Heights count from the end face of a stator core with twelve teeth, 11 mm wide between radii 40.8 and 53, and a 76 mm bore. This part insulates that end, guides 58 turns of 0.9 mm wire round each tooth and presents the coil ends to a circuit-board ring. The ring's underside is at 11.2. It is 1.6 thick, with wire holes 54.8 mm out along each tooth's centreline and 6.5 to either side, and three 2.2 mm holes at radius 54.8, at 0, 180 and 300 degrees. The core has 3 mm holes at radius 56.3, at 30, 120, 210 and 300 degrees. Films stand 2.5 mm out of the slots along the teeth. The winding stands 7.6 high at its inner end and 10.6 at its outer end, and its wire ends reach 13.4. The housing's bore is 120 mm, it gets to about 120 °C, and we need 10,000 a year.

Twelve wire guides, 24 wire posts and seven pegs on one ring point to injection moulding. Glass-filled PBT stands the heat and keeps the posts in place.

Each tooth gets a saddle 3.5 mm high with rounded edges for the wire. It is 10.8 mm wide, so the slot films pass beside it, and hollow underneath to keep walls near 1.6 mm. An inner cheek 7.5 mm high and an outer wall 9 mm high stop the turns from sliding off; the posts behind the wall back the turns that lie above it, up to 10.6.

Behind the wall, two posts a tooth rise to 11.2 and carry the board. Slots 1.1 mm wide hold the wire ends upright under their holes. Three 2 mm pegs rise 3 mm higher and lead the board on before it meets the wires; their uneven spacing allows one position only. Four 2.7 mm pegs below locate the part on the core.

The part in build123d (millimetres):

```python
"""Rear insulator: the plain insulator of the core's front end, with added slotted posts that hold the coil ends upright, and pegs that lead the connection ring on to them."""

from math import cos, radians, sin
from build123d import *

SLOTS = 12
TOOTH_W = 11
TIP_X = 40.8
YOKE_X = 53
PEG_R, PEG_ANGLES, PEG_HOLE, PEG_H, PEG_PLAY = 56.3, (30, 120, 210, 300), 3, 2.5, 0.3
INSULATOR_ID, INSULATOR_OD, INSULATOR_T, INSULATOR_PLAY = 77.4, 117, 1.6, 0.1
SADDLE_T, SADDLE_R, INNER_CHEEK_W, INNER_CHEEK_H, OUTER_CHEEK_H = 3.5, 1, 14, 7.5, 9
POST_L, POST_W, POST_H, WIRE_SLOT, WIRE_SLOT_Z = 3.6, 3.8, 11.2, 1.1, 7
RING_PEG_D = 2
RING_PEG_H = 3
RING_PEG_ANGLES = (0, 180, 300)
COIL_END_X = 54.8
COIL_END_Y = 6.5


def polar(r, angle):
    return r * cos(radians(angle)), r * sin(radians(angle))


def mirrored(half):
    """An outline from its half above the x axis."""
    return [*half, *[(x, -y, *corner) for x, y, *corner in reversed(half) if y]]


PEGS = [polar(PEG_R, a) for a in PEG_ANGLES]
RING_PEGS = [polar(COIL_END_X, a) for a in RING_PEG_ANGLES]


def outline(points, plane=Plane.XY):
    """A sketch through points; a third number rounds that corner."""
    with BuildSketch(plane) as sketch:
        Polygon(*[p[:2] for p in points], align=None)
        for radius in sorted({p[2] for p in points if len(p) > 2}):
            corners = sketch.vertices()
            fillet([corners.sort_by_distance(p[:2])[0] for p in points if p[2:] == (radius,)], radius)
    return sketch.sketch


def profile(*points):
    """The half section of a round feature."""
    return outline(points, Plane.XZ)


def band(inner, outer, z0, z1):
    return profile((inner, z0), (outer, z0), (outer, z1), (inner, z1))


HALF_SLOT = 180 / SLOTS
SADDLE_W, CHEEK_X, WALL_X = TOOTH_W - 2 * INSULATOR_PLAY, TIP_X - INSULATOR_PLAY, YOKE_X + INSULATOR_PLAY


def saddle_cores():
    """They hollow the saddles from the side of the iron."""
    with BuildPart() as cores:
        with BuildSketch():
            with PolarLocations((CHEEK_X + WALL_X) / 2, SLOTS):
                RectangleRounded(WALL_X - CHEEK_X - 1, SADDLE_W - 2 * INSULATOR_T, 1)
        extrude(amount=SADDLE_T - INSULATOR_T, taper=3)
    return cores.part


def make_front_insulator():
    """Lies on the end of the stack, between the liners' ends; the wire runs over each saddle between a cheek and the wall."""
    slant = (SADDLE_W - INNER_CHEEK_W) / 2
    saddle = outline(mirrored([(0, SADDLE_W / 2), (SADDLE_T, SADDLE_W / 2, SADDLE_R)]), Plane((CHEEK_X - 0.5, 0, 0), x_dir=(0, 0, 1), z_dir=(1, 0, 0)))
    cheek = outline(mirrored([(CHEEK_X, SADDLE_W / 2), (CHEEK_X + 0.9 * slant, INNER_CHEEK_W / 2), (CHEEK_X - 4, INNER_CHEEK_W / 2)]))
    bar, cores = extrude(saddle, WALL_X - CHEEK_X + 1, dir=(1, 0, 0)), saddle_cores()
    with BuildPart() as insulator:
        # Foot and wall
        revolve(band(0, INSULATOR_OD / 2, 0, INSULATOR_T))
        with BuildSketch():
            RegularPolygon(WALL_X + INSULATOR_T + 0.1, SLOTS, major_radius=False, rotation=HALF_SLOT)
        extrude(amount=OUTER_CHEEK_H, taper=1)
        with BuildSketch():
            RegularPolygon(WALL_X, SLOTS, major_radius=False, rotation=HALF_SLOT)
        extrude(amount=OUTER_CHEEK_H, taper=-1, mode=Mode.SUBTRACT)
        # A saddle and a cheek on each tooth
        with PolarLocations(0, SLOTS):
            add(bar)
        with BuildSketch():
            with PolarLocations(0, SLOTS):
                add(cheek)
            Circle(INSULATOR_ID / 2, mode=Mode.SUBTRACT)
        extrude(amount=INNER_CHEEK_H, taper=1)
        add(cores, mode=Mode.SUBTRACT)
        with BuildSketch():
            with Locations(PEGS):
                Circle((PEG_HOLE - PEG_PLAY) / 2)
        extrude(amount=-PEG_H, taper=4)
    return insulator.part


base, post_x, slot_l = make_front_insulator(), WALL_X + 0.3 + POST_L / 2, COIL_END_X + WIRE_SLOT / 2 - YOKE_X
with BuildPart() as insulator:
    add(base)
    with BuildSketch():
        with PolarLocations(post_x, SLOTS):
            with GridLocations(1, 2 * COIL_END_Y, 1, 2):
                Rectangle(POST_L, POST_W)
        with Locations(RING_PEGS):
            Circle(RING_PEG_D / 2 + 0.4)
    extrude(amount=POST_H, taper=0.6)
    with BuildSketch(Plane.XY.offset(WIRE_SLOT_Z)):
        with PolarLocations(YOKE_X + slot_l / 2, SLOTS):
            with GridLocations(1, 2 * COIL_END_Y, 1, 2):
                Rectangle(slot_l, WIRE_SLOT)
    extrude(amount=POST_H - WIRE_SLOT_Z, taper=-0.6, mode=Mode.SUBTRACT)
    with BuildSketch(Plane.XY.offset(POST_H)):
        with Locations(RING_PEGS):
            Circle(RING_PEG_D / 2)
    extrude(amount=RING_PEG_H, taper=5)

result = insulator.part
```
